- Joins a robot arm to the rotary actuator that pitches it at the shoulder. 200 a year.
- Datum: the actuator's output face, z = 0 on its axis, z outward. That face is 46 mm across. It has nine M4 threads on an 18 mm radius, at 30 degree steps but none at 0, 120 and 240, and two 4 mm dowels at 120 and 240 degrees, standing 2 mm proud.
- A fixed collar surrounds the output: bore 62 mm, end face at z = 7. Inside that bore the actuator's fixed case surrounds the output face, 0.5 mm behind it, at z = -0.5. The hub turns and must touch neither.
- The arm's housing has a socket of 102 mm bore, from z = 7.5 to its floor at z = 15.5. Its wall has ten radial holes for M3 at z = 11.5, every 36 degrees, one at 90 degrees.
- Wires cross the joint through the actuator's 16 mm hollow shaft.
- Load: 140 N m of torque at peak, and 80 N m of bending.

The hub has to pass through a 62 mm bore and then fill a 102 mm socket, so it is a stepped disc, turned from 6061 and drilled on the mill. A 58 mm neck leaves 2 mm all round inside the collar. The flange starts at z = 7.5, half a millimetre clear of the collar's face, and is 8 mm thick to fill the socket.

A 46 mm recess leaves a 5 mm floor for the nine M4 screws. Their heads end at z = 9, well below the housing's floor. Two reamed holes take the actuator's dowels, and a 16 mm bore continues the wires' way.

The rim has ten M3 threads, 7 mm deep, tapped in a jig. At 140 N m each screw sees 140 / 0.051 / 10 = 275 N. The 80 N m of bending adds up to 2 x 80 / 0.051 / 10 = 314 N along the axis, at right angles to that, so the worst screw sees 417 N. On an M3's 5.03 mm2 that is 83 MPa in shear, which a steel screw bears with ease. The rim is 0.06 mm under the socket's bore, so the fit centres the arm and the screws only hold it.

The model, in CadQuery:

```python
"""Shoulder hub."""

import math
import cadquery as cq

PITCH_M3 = 0.5
CLEARANCE_M4 = 4.5
LEAD_IN, PILOT_PLAY, DOWEL_PLAY = 0.5, 0.06, 0.02
PROUD = 2
NINE = [a for a in range(30, 360, 30) if a % 120]
BORE = 16
OUT_R = 18
DOWEL, DOWEL_AT = 4, (120, 240)
SHOULDER_X = 210
COLLAR_END = 137.5
WALL_M4 = 9
RING_FIT = 102
RING_FROM = -72
RING_DEEP = 8
RING_SCREW_AT = range(0, 360, 36)


def polar(r, angles):
    return [(r * math.cos(math.radians(a)), r * math.sin(math.radians(a))) for a in angles]


PITCH_FACE = COLLAR_END - WALL_M4 + PROUD
HUB_FROM = SHOULDER_X + RING_FROM - PITCH_FACE
HUB_TO = HUB_FROM + RING_DEEP
RING_R = (RING_FIT - PILOT_PLAY) / 2

# The half section (radius, z)
SHOULDER_HUB_PROFILE = [
    (BORE / 2, 0),
    (29 - LEAD_IN, 0),
    (29, LEAD_IN),
    (29, HUB_FROM),
    (RING_R, HUB_FROM),
    (RING_R, HUB_TO - LEAD_IN),
    (RING_R - LEAD_IN, HUB_TO),
    (23 + 1, HUB_TO),
    (23, HUB_TO - 1),
    (23, 5),
    (BORE / 2 + 1, 5),
    (BORE / 2, 5 - 1),
]

hub = (
    cq.Workplane("XZ")
    .polyline(SHOULDER_HUB_PROFILE)
    .close()
    .revolve(360, (0, 0, 0), (0, 1, 0))
)

# Screw and dowel holes in the piece that an actuator turns
screws = cq.Workplane("XY").pushPoints(polar(OUT_R, NINE)).circle(CLEARANCE_M4 / 2).extrude(5)
dowels = cq.Workplane("XY").pushPoints(polar(OUT_R, DOWEL_AT)).circle((DOWEL + DOWEL_PLAY) / 2).extrude(5)
hub = hub.cut(screws).cut(dowels)

# Blind M3 threads in the rim, drilled three pitches deeper
thread_end = RING_FIT / 2 - 7
drill_end = thread_end - 3 * PITCH_M3
ring_z = HUB_FROM + RING_DEEP / 2
drill = (
    cq.Workplane("YZ", origin=(drill_end, 0, ring_z))
    .circle((3 - PITCH_M3) / 2)
    .extrude(RING_FIT / 2 - drill_end)
)
thread = (
    cq.Workplane("YZ", origin=(thread_end, 0, ring_z))
    .circle(3 / 2)
    .extrude(RING_FIT / 2 - thread_end)
)
tapped = drill.union(thread)
for angle in RING_SCREW_AT:
    hub = hub.cut(tapped.rotate((0, 0, 0), (0, 0, 1), angle + 90))

result = hub
```
